Three motor leads have to be held where they leave the winding, so that they never sag onto the rotor or pull on the solder joints when someone unplugs them.

The leads are rubber-covered, 1.0 mm across, and lie side by side at 1.2 mm pitch against a flat steel ceiling. They run straight outwards from the shaft. The ceiling has one M3 thread, 5 mm deep, 31 mm out along the leads' direction and 5 mm to the side of the middle lead. The rotor is 43 mm across, its rim turns 5.2 mm below the ceiling, and it runs at up to 3,000 rpm.

Insulation must not be cut. Indoor, warm and dry; 400 a year.

With a single thread beside the leads, the part is a small bridge: screw at one end, foot at the other, leads between. It is 14 × 7 mm with round ends and 2.5 mm thick.

The groove is 4 mm wide, since three leads at 1.2 mm pitch span 3.4 mm. It is 0.8 mm deep, so each 1 mm lead is squeezed by a fifth when the faces meet the ceiling. The faces stop the screw from crushing the rubber further. Below the groove 1.7 mm of material remains.

Acetal is kinder to the insulation than metal and mills cleanly from plate; a mould would not pay for 400 pieces this simple. It is still far harder than rubber, and the leads bend down over the ends of the groove's floor to the winding and the plug: on square edges a pull there could cut the insulation. Both edges are therefore rounded to 0.5 mm, half a lead's diameter, which leaves 6 mm of flat floor to grip the leads. The 3.4 mm screw hole leaves 1.3 mm to the groove. The inner edge lies 27.5 mm from the shaft, 6 mm outside the rotor.

The part in CadQuery (millimetres):

```python
"""Lead clamp. Holds the motor's leads against the ceiling, clear of the rotor.

The shaft's axis is at x = y = 0, the leads run toward +x, and z = 0 lies 23 mm below the ceiling.
"""

import cadquery as cq

CLEAR = {2: 2.4, 2.5: 2.9, 3: 3.4}
CEILING = 23
LEAD_R = 31
LEAD_GROOVE = (4, 0.8)
LEAD_EDGE_R = 0.5                            # where the leads bend down over the ends of the groove's floor
LEAD_CLAMP_W, LEAD_CLAMP_T, LEAD_CLAMP_ENDS = 7, 2.5, [(LEAD_R, -5), (LEAD_R, 2)]
UP = (True, True, False)


def level(z, x=0, y=0):
    return cq.Workplane("XY", origin=(x, y, z))


def slot_between(plane, a, b, width):
    """A slot along y, with its ends' centres at a and b."""
    return plane.center(a[0], (a[1] + b[1]) / 2).slot2D(b[1] - a[1] + width, width, 90)


clamp = slot_between(level(CEILING - LEAD_CLAMP_T), *LEAD_CLAMP_ENDS, LEAD_CLAMP_W).extrude(LEAD_CLAMP_T)

# The groove is cut right through, then gets its floor with two rounded edges
groove = level(CEILING - LEAD_CLAMP_T, LEAD_R).box(LEAD_CLAMP_W, LEAD_GROOVE[0], LEAD_CLAMP_T, centered=UP)
floor = (
    level(CEILING - LEAD_CLAMP_T, LEAD_R)
    .box(LEAD_CLAMP_W, LEAD_GROOVE[0], LEAD_CLAMP_T - LEAD_GROOVE[1], centered=UP)
    .faces(">Z").edges("|Y").fillet(LEAD_EDGE_R)
)
clamp = clamp.cut(groove).union(floor)

screw_hole = (
    level(CEILING - LEAD_CLAMP_T)
    .pushPoints(LEAD_CLAMP_ENDS[:1])
    .circle(CLEAR[3] / 2)
    .extrude(LEAD_CLAMP_T)
)
clamp = clamp.cut(screw_hole)

result = clamp
```
